Design the holder and guard for the thermistor of a -30 °C freezer. The probe is 4 mm in diameter and 22 mm long. It must read the chamber's air, not the cold steel wall behind it, and must come out by hand for replacement once the guard is off the wall.

The datum is the middle of a cable sleeve with a 17 mm bore that ends flush with the rear wall; the probe's lead leaves through it. The wall is 0.8 mm steel, with 3.2 mm holes for 4.2 mm tapping screws 45 mm to the left and right of the datum. The screw heads are 8 mm across and 3.5 mm high.

Shelves end 9 mm in front of the wall, and a shelf rail starts 72 mm to the right. Boxes get pushed back against the guard, so nothing may catch on them. It is wiped with neutral detergent or 70% ethanol. Yearly need: 3,000.

Boxes slide past this part, so it is a flat plate of 112 × 30 mm with rounded edges. Its face stands 24 mm off the wall, 15 mm further out than the shelves' rear ends, because the probe behind it needs that distance. A box pushed further back beside it therefore stops against its end when slid sideways, and must first be drawn forward. It is injection moulded in ABS, which stays tough at -30 °C. Ethanol is to be tested.

Air has to reach the probe. The plate therefore stands on two pillars at the screws, and its rim ends 19.5 mm off the wall all round. The screw heads sit on a seat 2 mm above the wall and end 18.5 mm below the face, where no box can catch them; a screwdriver reaches them through the hollow pillars.

Two thin legs back the plate between the pillars. A box's corner pushed in there with 50 N would put up to 73 MPa on a plate that spans the pillars' 90 mm, and ABS yields at about 45 MPa; across the 46 mm between the legs it is 37 MPa. The legs stand edge-on to the sinking air and end 0.5 mm off the wall. A rib on each pillar fills the space behind the plate's end, so that no corner hooks in there.

Two pairs of jaws, 12 mm apart, hold the probe. Their lips leave 3.5 mm for a 4 mm probe, so it snaps in and pulls out without a tool. They hold its axis 20.4 mm from the wall, beyond most of the cold air that sinks along it. In a flat guard, with the axis at 2.4 mm and 0.4 mm of air between probe and steel, the wall would take about 0.22 W/K from each metre of probe, while moving air brings only some 0.12, so the probe would read nearly two thirds wall. At 20.4 mm even still air would pass only 0.05 W/K to the wall, against the same 0.12, so it reads mostly the chamber's air while the guard's face is free. With a box against the face it may not: the probe lies only 0.1 mm behind the plate, and gap and plate together pass about 0.2 W/K from each metre, so it can read the box more than the air. What the wall still takes, by radiation too, is to be measured in the first freezer, and so is what a box there does to the reading.

The shelf whose top lies 15.5 mm below the datum has only 0.5 mm to rise under the plate, and needs 6 mm to leave its clips. The shelves' designer is asked to hang it one slot, 12.5 mm, lower: with 13 mm above it, it lifts out past the plate. No shelf can hang level with the plate.

The face is 1.5 mm thick, and the sides lean 10° to leave the mould. The jaws' lips are undercuts of 0.24 mm, so the steel between each pair must travel out with the part until the jaws are free of the steel outside them; then they can spring off it.

The part in CadQuery (millimetres):

```python
"""Sensor cover."""

import cadquery as cq

CLEAR = 4.8
SENSOR_PLATE, SENSOR_RISE, SENSOR_WALL, SENSOR_GAP, SENSOR_PITCH = (112, 30, 14), 24, 1.5, 19.5, 90  # the air passes under the rim of the thermistor's cover
PROBE_D = 4
PROBE_X = -13
PROBE_OFF = 20.4  # beyond most of the cold air that sinks along the wall


def pair(middle, pitch):
    return middle - pitch / 2, middle + pitch / 2


def turned(*profile):
    """Revolves an outline in (r, z)."""
    return cq.Workplane("XZ").polyline(profile).close().revolve(360, (0, 0, 0), (0, 1, 0))


JAW = [(0, 2.6), (0, -0.5), (-0.24, -1), (-0.24, -1.3), (0.2, -2.2), (0.9, -2.2), (1, 2.6)]
SENSOR_WELLS = [(u, 0, 0) for u in pair(0, SENSOR_PITCH)]


def sensor_plate(inset):
    length, width, r = SENSOR_PLATE
    outline = cq.Sketch().rect(length - 2 * inset, width - 2 * inset).vertices().fillet(r - inset)
    return (
        cq.Workplane("XY", origin=(0, 0, SENSOR_GAP))
        .placeSketch(outline)
        .extrude(SENSOR_RISE - SENSOR_GAP - inset, taper=10)
        .faces(">Z")
        .edges()
        .fillet(2.5 - inset)
    )


top = SENSOR_RISE
cover = sensor_plate(0).cut(sensor_plate(SENSOR_WALL))

post = turned((0, 0), (5.7, 0), (6, top - 1), (0, top - 1))
bore = turned((0, 0), (CLEAR / 2, 0), (CLEAR / 2, 2), (4.3, 2), (4.6, top), (0, top))
for well in SENSOR_WELLS:  # it stands on these, and the screws' heads lie sunk in them
    cover = cover.union(post.translate(well)).cut(bore.translate(well))

for x, length, width in ((-52.5, 4.4, 0.8), (-30, 0.9, 18), (16, 0.9, 18), (52.5, 4.4, 0.8)):  # ribs behind the plate's ends, and legs that back it between the posts
    leg = (
        cq.Workplane("XY", origin=(x, 0, 0.5))
        .rect(length, width)
        .workplane(offset=top - 1.5)
        .rect(length + 0.4, width + 0.4)
        .loft(ruled=True)
    )
    cover = cover.union(leg)

for x in pair(PROBE_X, 12):  # two pairs of jaws that the thermistor snaps into
    for s in (-1, 1):
        jaw = (
            cq.Workplane("YZ", origin=(x - 1.5, 0, 0))
            .polyline([(s * (PROBE_D / 2 + u), PROBE_OFF + v) for u, v in JAW])
            .close()
            .extrude(3)
        )
        cover = cover.union(jaw)

result = cover
```
